In the indexing head of a winding machine, a gear wheel and two ball bearings are clamped in a row on one spindle. This part keeps the wheel at its distance from the front bearing.

- Datum: rear face of the front bearing. The wheel's hub begins at 50 mm.
- The spindle is ground to 25 mm for the first and last 3 mm of that length, and is 24.6 mm between.
- The bearing's inner ring is 32 mm across. Its outer ring stands still and begins at 32.1 mm.
- The wheel's hub face is 44 mm across.
- A fixed plate with a 41 mm hole surrounds the first 8 mm.
- An M25 × 1.5 locknut clamps the row endwise. The ends must not bend the spindle when it is tightened.
- Turns with the spindle, in steps, at up to 600 rpm inside a greased gear case.
- Yearly need: 60.

All the locknut's force passes through this sleeve, so it needs square ends and enough face, and it must stay off the bearing's outer ring. I make it from C45 precision tube, faced to 50 mm on the lathe.

The outside is 30 mm. That is 1 mm inside the edge of the inner ring on every side, so even a sleeve sitting slightly off centre cannot rub on the still outer ring.

The bore is honed to 25.05 mm. It slides over the ground 25 mm spindle by hand, yet the two short lands at its ends keep it central. The wall is about 2.5 mm. With 0.4 mm chamfers, 145 mm² of face remains at each end, so every kilonewton of clamping adds only 1000 / 145 = 7 MPa.

Both faces are cut square to the bore, because a slanted end would pull the spindle crooked as the nut is tightened. It stays bare steel, since it runs in a greased case.

CAD program (build123d, mm):

```python
"""Index spacer."""

import math
from build123d import *

X, Y, Z = Vector(1, 0, 0), Vector(0, 1, 0), Vector(0, 0, 1)
ADD = Mode.ADD
HONED_TUBE = (25.05, 30)
FRONT_PLATE_Y = (235, 255)
WHEEL_Y = 309
WHEEL_HUB = (-12, 24)
BEARINGS = {"6005": (25, 47, 12), "6204": (20, 47, 14), "6007": (35, 62, 14), "608": (8, 22, 7)}
LARGE_WIDTH, FORM_BEARING_WIDTH, SLEEVE_BEARING_WIDTH, SMALL_WIDTH = (width for _, _, width in BEARINGS.values())
WAYS = {"x": X, "y": Y, "z": Z}


def outline(plane, corners):
    """A sketch of corners (u, v), or (u, v, radius) where they are rounded."""
    points = [c[:2] for c in corners]
    clockwise = sum(a[0] * b[1] - a[1] * b[0] for a, b in zip(points, points[1:] + points[:1])) < 0
    with BuildSketch(plane, mode=Mode.PRIVATE) as sketch:
        Polygon(*(points[::-1] if clockwise else points), align=None)
        for u, v, radius in (c for c in corners if len(c) == 3 and c[2]):
            fillet(sketch.vertices().sort_by_distance((u, v, 0))[0], radius)
    return sketch.sketch


def stepped(start, *steps, hole=0):
    """The turned profile of steps (diameter, end) that follow each other from start."""
    ends = [start, *(end for _, end in steps)]
    return [(hole, start), *[(d, at) for (d, end), begin in zip(steps, ends) for at in (begin, end)], (hole, ends[-1])]


def turned(axis, profile, edge=0.0, mode=ADD):
    """Revolves corners (diameter, place along the axis, and a radius if rounded); edge breaks the square outside corners."""
    points = [Vector(c[1], c[0] / 2) for c in profile]
    hand = math.copysign(1, sum(a.cross(b).Z for a, b in zip(points, points[1:] + points[:1])))
    corners = []
    for c, before, p, after in zip(profile, points[-1:] + points, points, points[1:] + points[:1]):
        a, b = p - before, after - p
        if edge and len(c) == 2 and p.Y and hand * a.normalized().cross(b.normalized()).Z > 0.99 and min(a.length, b.length) > 2.4 * edge:
            corners += [tuple(q)[:2] for q in (p - a.normalized() * edge, p + b.normalized() * edge)]
        else:
            corners.append((p.X, p.Y, *c[2:]))
    plane = {"x": Plane.XY, "y": Plane.YZ, "z": Plane.ZX}[axis]
    revolve(outline(plane, corners), Axis((0, 0, 0), WAYS[axis]), mode=mode)


def ring(bore_d, outside, length, edge=0.0):
    with BuildPart() as part:
        turned("z", stepped(0, (outside, length), hole=bore_d), edge)
    return part.part


result = ring(*HONED_TUBE, WHEEL_Y + WHEEL_HUB[0] - FRONT_PLATE_Y[0] - LARGE_WIDTH, 0.4)
```
